Conductor from the supply lug to the fixed contact of a breaker's pole: 160 A continuous, 25 kA short circuit. 150,000 a year, three per breaker. Datum: axis of its M4 fixing screw, z from its seat, y toward the supply, in mm.

- M8 lug bolt at y 23.3, 10 N m, lug face z 29.5. The pocket is 20.4 wide; a moulded pedestal below fills y 14.6 to 31.6.
- Arc gas leaves a vent at y 5.7 and needs a way out before the pedestal.
- The fixed contact, 8×8, sits on z 9 at y −8.7.
- A steel arc runner, y ±4, z 5.5 to 9.5, takes the screw and is brazed to the contact's support.
- The moving arm's current runs toward −y at z 17. In a short circuit the strap must repel it over y −20.7 to −8.7.
- Below y −17.8, piers stand 8.4 from the centre line.

To repel the arm, current under it must run the opposite way. The strap therefore passes below the contact, turns back and reaches it from behind. At 25 kA the upper limb, 9.25 mm from the arm's current, pushes with 2×10⁻⁷ × 25,000² × 12 / 9.25 = 162 N. The lower limb, 15.75 mm away, pulls back with 95 N, which leaves 67 N.

One strip of copper, 19×2.5 mm, does all this without a joint that could heat. It is folded in a progressive die with 2 mm inside radii and silver plated for its contact faces. Beside the piers it narrows to 16 mm. At the 4.5 mm screw hole (19 − 4.5) × 2.5 = 36 mm² remain, or 4.4 A/mm².

The riser to the lug stands close to the pedestal, so 6 mm stays open for gas in front of the vent. Past the lug, the strap ends in a slotted lip that is bent down over the pedestal's end.

The part in CadQuery (millimetres):

```python
"""Line strap."""

import cadquery as cq

HEIGHT = 180
SIDES = (-1, 1)
SEAM = 48
PAD = 7.5
TOWER = (70, 128.8)
BAR_T, BAR_W, BAR_R = 2.5, 19, 2
TERMINAL_Y = 11
TERMINAL_Z = 37
LUG_HOLE = 8.4
LIP_Y, LIP_Z, RISER_Y, LOOP_Y = 180, 15, 159.9, 125
LOOP_TOP = PAD + 2 * BAR_T + 2 * BAR_R
RUNNER_Y = 145.7
RUNNER_L = 8
HEATER_W = 16

loop_z = (PAD + LOOP_TOP) / 2
loop_r = BAR_R + BAR_T

# the bent strip, from the lip over the riser to the loop and back
strap = (
    cq.Workplane("YZ")
    .moveTo(LIP_Y, LIP_Z)
    .lineTo(LIP_Y, TERMINAL_Z)
    .lineTo(RISER_Y - BAR_T, TERMINAL_Z)
    .lineTo(RISER_Y - BAR_T, PAD + BAR_T)
    .lineTo(LOOP_Y, PAD + BAR_T)
    .threePointArc((LOOP_Y - BAR_R, loop_z), (LOOP_Y, LOOP_TOP - BAR_T))
    .lineTo(RUNNER_Y - RUNNER_L / 2, LOOP_TOP - BAR_T)
    .lineTo(RUNNER_Y - RUNNER_L / 2, LOOP_TOP)
    .lineTo(LOOP_Y, LOOP_TOP)
    .threePointArc((LOOP_Y - loop_r, loop_z), (LOOP_Y, PAD))
    .lineTo(RISER_Y, PAD)
    .lineTo(RISER_Y, TERMINAL_Z - BAR_T)
    .lineTo(LIP_Y - BAR_T, TERMINAL_Z - BAR_T)
    .lineTo(LIP_Y - BAR_T, LIP_Z)
    .close()
    .extrude(BAR_W / 2, both=True)
)

# inside and outside radii of the three bends
for y, z, r in [
    (LIP_Y, TERMINAL_Z, BAR_R + BAR_T),
    (LIP_Y - BAR_T, TERMINAL_Z - BAR_T, BAR_R),
    (RISER_Y - BAR_T, TERMINAL_Z, BAR_R + BAR_T),
    (RISER_Y, TERMINAL_Z - BAR_T, BAR_R),
    (RISER_Y, PAD, BAR_R + BAR_T),
    (RISER_Y - BAR_T, PAD + BAR_T, BAR_R),
]:
    strap = strap.edges(cq.selectors.NearestToPointSelector((0, y, z))).fillet(r)

lug_hole = cq.Workplane("XY").center(0, HEIGHT - TERMINAL_Y).circle(LUG_HOLE / 2).extrude(SEAM)
runner_hole = cq.Workplane("XY").center(0, RUNNER_Y).circle(4.5 / 2).extrude(SEAM)
lip_slot = (
    cq.Workplane("XZ", origin=(0, LIP_Y, LIP_Z + 8))
    .rect(6, 5)
    .extrude(BAR_T)
    .edges("|Y")
    .fillet(1)
)
strap = strap.cut(lug_hole).cut(runner_hole).cut(lip_slot)

# clears the mechanism's piers
clearance = (
    cq.Workplane("XY")
    .pushPoints([(s * (HEATER_W / 2 + BAR_W) / 2, TOWER[1] / 2) for s in SIDES])
    .rect(BAR_W - HEATER_W / 2, TOWER[1])
    .extrude(SEAM)
)
strap = strap.cut(clearance)

result = strap.translate((0, -RUNNER_Y, -PAD))
```
